This part links a robot's forearm roll axis to its wrist bend axis. Drives run through it in oil. Origin: where the axes cross; x forward along the forearm, y along the bend axis; mm.

- Rear, x = -385: a reducer's output, 204 in diameter, with a 104 × 4 pilot and twelve M10 threads on a 170 circle.
- Inside: a bearing cartridge, pressed in at 86 diameter (x = -375 to -351) and 78 diameter (-105 to -75). Its rear collar is 94 in diameter (-381 to -375).
- Face y = -62: a reducer carrier with a 104 pilot and sixteen M8 screws on a 124 circle.
- Other side: a bearing 85 outside, y = 39 to 49, then a seal 85 × 7.
- A bevel wheel, 102.3 in diameter, turns about y inside.
- A fork swings ±125° round it: cheeks at y = -66 and 60, bridge 76 from the bend axis. Keep within 54 of the forearm axis for the last 120 before the head.
- Two gauges that find the axes' zeros each drop a pin into a notch, 4 in diameter and 1.5 deep, on the +y side: in the flange's rim at x = -373 for the roll axis, and in the shank at x = -88 for the bend axis.
- Peak torque 3,060 N m. Yearly need 400.

A tube with a hollow cross-head, closed against oil, is a cored casting. At 400 a year I choose sand-cast ductile iron: stiff, tight enough for oil, and with good threads for the reducer's screws.

**Shank.** It is 104 mm outside before the head, 2 mm inside the limit, and 82 mm inside. Further back it widens, to 106.8 mm at the end of the 120, where 0.6 mm is left as drawn. A casting can be out by more than that, so over these 120 mm the outside is measured from the axis of the finished cartridge seats; where it stands out beyond 54 mm, it is ground back. At 3,060 N m the bending stress is 3.06 × 10⁶ / 67,700 = 45 MPa. It thickens towards a flange 204 × 23 mm, through which the M10 screws pass.

**Head.** A 144 mm drum, 118 mm long, leaves 4 mm to the bridge and to each cheek. Its 106 mm room clears the bevel wheel by about 1.8 mm all round as drawn. But its wall is cast, and a sand core can be 1 mm out in radius and 1 mm out of place, which would use that up. So a 104 mm disc, centred on the finished bend-axis pilot, must pass as deep as the wheel lies; where it touches, the wall is ground back.

**Machining.** Only seats are cut, and the flange's front face, on which the M10 heads bear. The cartridge gets two short lands instead of a long bore; the rest stays as cast. The bend-axis pilot and the bearing seat share one axis, bored square to the shank's.

Threaded holes at top and bottom of the head fill and drain the oil. Taper plugs M16 × 1.5 close them: they seal in the thread, while a plug with a collar would find no flat on the drum.

CAD program (CadQuery, mm):

```python
"""Wrist neck."""

import math
import cadquery as cq

PITCH = {8: 1.25}
CLEARANCE = {10: 11}
DRILL_POINT, JIG_POINT = 140, 118
LEAD_IN = 1  # chamfer at the mouth of a seat
PILOT_PLAY, BODY_PLAY = 0.04, 0.12  # off the diameter of a spigot in a bored, and in a milled seat
SEAT_PLAY = BODY_PLAY - PILOT_PLAY  # on the milled seat of a bought spigot
SNUG = 0.012

A4_PILOT, A5_PILOT = 104, 104
A4_CARRIER_SCREWS = (12, 85, 10, 15)  # count, radius, size, first angle
A5_CARRIER_SCREWS = (16, 62, 8, 11.25)
PILOT_HEIGHT = 4
END_PLAY = 0.1  # between the reducer's pilot and the cartridge
BEARING_61813 = (65, 85, 10)
LIP_SEAL_70 = (85, 7)
OIL_PLUG = 16

A4_FACE = -385
A4_GAUGE_Z = -373
CARTRIDGE_BACK = A4_FACE + PILOT_HEIGHT + END_PLAY
CARTRIDGE_SEAT = 86
CARTRIDGE_LAND = 78
A5_FACE, HEAD_FACE, HEAD_DIAMETER, NECK_FLANGE, NECK_FLANGE_TO = -62, 56, 144, 204, -362
NECK_SIDE = [(A4_FACE, 0), (-20, 0), (-20, 52), (-165, 52), (-322, 60), (NECK_FLANGE_TO, 72), (NECK_FLANGE_TO, NECK_FLANGE / 2), (A4_FACE, NECK_FLANGE / 2)]
NECK_ROUNDS = [((NECK_FLANGE_TO, NECK_FLANGE / 2), 3), ((NECK_FLANGE_TO, 72), 3), ((-322, 60), 60), ((-165, 52), 400)]
NECK_BORE, HEAD_ROOM, HEAD_CORE, NECK_LAND = 82, 106, 78, (-100, -76, 73)
A5_GAUGE = 88

# the skin: a turned neck running into the head
side = cq.Sketch().polygon([*NECK_SIDE, NECK_SIDE[0]])
for (x, y), radius in NECK_ROUNDS:
    side = side.reset().vertices(cq.selectors.NearestToPointSelector((x, y, 0))).fillet(radius)
side.reset()

head = cq.Workplane("XZ", origin=(0, HEAD_FACE, 0)).circle(HEAD_DIAMETER / 2).extrude(HEAD_FACE - A5_FACE)
neck = (
    cq.Workplane("XY")
    .placeSketch(side)
    .revolve(360, (0, 0, 0), (1, 0, 0))
    .union(head)
    .edges()
    .filter(lambda e: e.geomType() not in ("CIRCLE", "LINE") and -80 < e.Center().x < -40)
    .fillet(3)
)

# the bore along the neck, with the seats of the reducer and the cartridge at its back
start, end, land = NECK_LAND
pilot = (A4_PILOT + SEAT_PLAY) / 2
neck_bore = (
    cq.Workplane("XY")
    .polyline([
        (A4_FACE, 0),
        (A4_FACE, pilot + LEAD_IN),
        (A4_FACE + LEAD_IN, pilot),
        (A4_FACE + PILOT_HEIGHT + 1, pilot),
        (A4_FACE + PILOT_HEIGHT + 1, 95 / 2),
        (CARTRIDGE_BACK + 6, 95 / 2),
        (CARTRIDGE_BACK + 6, CARTRIDGE_SEAT / 2),
        (A4_FACE + PILOT_HEIGHT + 32, CARTRIDGE_SEAT / 2),
        (A4_FACE + PILOT_HEIGHT + 32, NECK_BORE / 2),
        (start - 10, NECK_BORE / 2),
        (start, land / 2),
        (end, land / 2),
        (end + 2, NECK_BORE / 2),
        (-30, NECK_BORE / 2),
        (-30, 0),
    ])
    .close()
    .revolve(360, (0, 0, 0), (1, 0, 0))
)
# the land that is bored for the cartridge's front end
land_bore = cq.Workplane("YZ", origin=(start - 10, 0, 0)).circle(CARTRIDGE_LAND / 2).extrude(end + 2 - (start - 10))

# the room across the head, with the seats of the A5 reducer and the bearing
carrier = (A5_PILOT + SEAT_PLAY) / 2  # the carrier is laid on it with flange sealant
bearing = (BEARING_61813[1] - SNUG) / 2
bearing_floor = HEAD_FACE - BEARING_61813[2] - LIP_SEAL_70[1]
head_room = (
    cq.Workplane("XY")
    .moveTo(0, A5_FACE)
    .lineTo(carrier + LEAD_IN, A5_FACE)
    .lineTo(carrier, A5_FACE + LEAD_IN)
    .lineTo(carrier, A5_FACE + 7)
    .lineTo(HEAD_ROOM / 2, A5_FACE + 7)
    .lineTo(HEAD_ROOM / 2, 36 - 8)
    .tangentArcPoint((HEAD_ROOM / 2 - 8, 36), relative=False)
    .lineTo(HEAD_CORE / 2, 36)
    .lineTo(HEAD_CORE / 2, bearing_floor)
    .lineTo(bearing, bearing_floor)
    .lineTo(bearing, HEAD_FACE - LEAD_IN)
    .lineTo(bearing + LEAD_IN, HEAD_FACE)
    .lineTo(0, HEAD_FACE)
    .close()
    .revolve(360, (0, 0, 0), (0, 1, 0))
)
neck = neck.cut(neck_bore).cut(land_bore).cut(head_room)

# clearance holes in the flange
count, radius, size, first = A4_CARRIER_SCREWS
flange_holes = (
    cq.Workplane("YZ", origin=(A4_FACE, 0, 0))
    .polarArray(radius, first, 360, count, rotate=False)
    .circle(CLEARANCE[size] / 2)
    .extrude(NECK_FLANGE_TO - A4_FACE)
)
neck = neck.cut(flange_holes)

# tapped holes for the A5 carrier
count, radius, size, first = A5_CARRIER_SCREWS
depth = 16
core = (size - PITCH[size]) / 2
drilled = depth + 3 * PITCH[size]
tapped = (
    cq.Workplane("XZ")
    .polyline([
        (0, 0),
        (size / 2, 0),
        (size / 2, -depth),
        (core, -depth),
        (core, -drilled),
        (0, -drilled - core / math.tan(math.radians(DRILL_POINT / 2))),
    ])
    .close()
    .revolve(360, (0, 0, 0), (0, 1, 0))
    .val()
)
a5_holes = (
    cq.Workplane("XZ", origin=(0, A5_FACE, 0))
    .polarArray(radius, first, 360, count, rotate=False)
    .eachpoint(lambda loc: tapped.moved(loc), True)
)
neck = neck.cut(a5_holes)

# plug holes through both walls of the head, to fill and to drain
neck = neck.cut(cq.Workplane("XY").circle(OIL_PLUG / 2).extrude(HEAD_DIAMETER / 2, both=True))

# gauge notches
for x, y in ((A4_GAUGE_Z, NECK_FLANGE / 2), (-A5_GAUGE, 52)):
    notch = (
        cq.Workplane("XY", origin=(x, y, 0))
        .polyline([(0, 0), (2, 0), (2, -1.5), (0, -1.5 - 2 / math.tan(math.radians(JIG_POINT / 2)))])
        .close()
        .revolve(360, (0, 0, 0), (0, 1, 0))
    )
    neck = neck.cut(notch)

result = neck
```
